- Job: closes the end of a hollow crank knob, so that the palm does not touch a steel rod end and a sharp-toothed push nut inside.
- Datum: the knob's end face, ø17.
- Knob bore: ø13.3 at that face, narrowing 1° a side inward.
- Groove in the bore: 0.3 mm deep, at full depth from 3.0 to 3.8 mm inside.
- Rod end: 6.6 mm inside.
- Loads: a palm may press on it; nothing pulls it in use.
- Fitting: pushed in by hand at the bench, once, with no tools or glue.
- Number: 50,000 a year.

A push fit that stays for good suggests a snap bead on a plug that can give. The plug is hollow, with a wall of about 1.1 mm, and moulded in PP.

It is 5 mm long, which takes it past the groove and still leaves 1.6 mm to the rod's end. The bead stands 0.3 mm proud. In front of it an 18° lead-in squeezes the plug as it enters; behind it a 31° flank holds in the groove. That flank is a ramp and not a square ledge, because the knob's matching groove must strip off its mould core.

The rim, ø14.5 × 1.6 mm, rests on the knob's end face and takes the palm's push. Its outer edge is rounded 0.5 mm. The mould parts under the rim, and two splits form the bead.

The part in CadQuery (millimetres):

```python
"""Knob cap."""

from math import radians, tan
import cadquery as cq

root_r = 0.6
draft = 1
small_r = 0.5
knob_bore = 13.3
cap_d, cap_t = 14.5, 1.6
plug_l, plug_t, plug_neck, plug_bead = 5, 1.1, 2.5, 0.3
slope = tan(radians(draft))


def pocket(d, floor, mouth):
    """A moulded hollow with a fillet round its floor."""
    mouth_r = d / 2 + (floor - mouth) * slope
    return (
        cq.Workplane("XZ")
        .polyline([(0, mouth), (mouth_r, mouth), (d / 2, floor), (0, floor)])
        .close()
        .revolve(360, (0, 0, 0), (0, 1, 0))
        .faces(">Z")
        .edges()
        .fillet(root_r)
    )


def plug():
    """The cap's plug below the knob's rim, with a snap bead whose flanks are flat enough to strip"""
    r, crest, end = knob_bore / 2 - plug_neck * slope, -plug_neck - small_r, -plug_l
    return (
        cq.Workplane("XZ")
        .polyline([
            (0, 0), (0, end), (r + plug_bead - small_r, end), (r + plug_bead, crest - small_r),
            (r + plug_bead, crest), (r, -plug_neck), (knob_bore / 2, 0),
        ])
        .close()
        .revolve(360, (0, 0, 0), (0, 1, 0))
    )


cap = cq.Workplane("XY").circle(cap_d / 2).extrude(cap_t).faces(">Z").edges().fillet(small_r)
# a hollow plug that snaps into the knob
cap = cap.union(plug()).cut(pocket(knob_bore - 2 * plug_t, 0, -plug_l))

result = cap
```
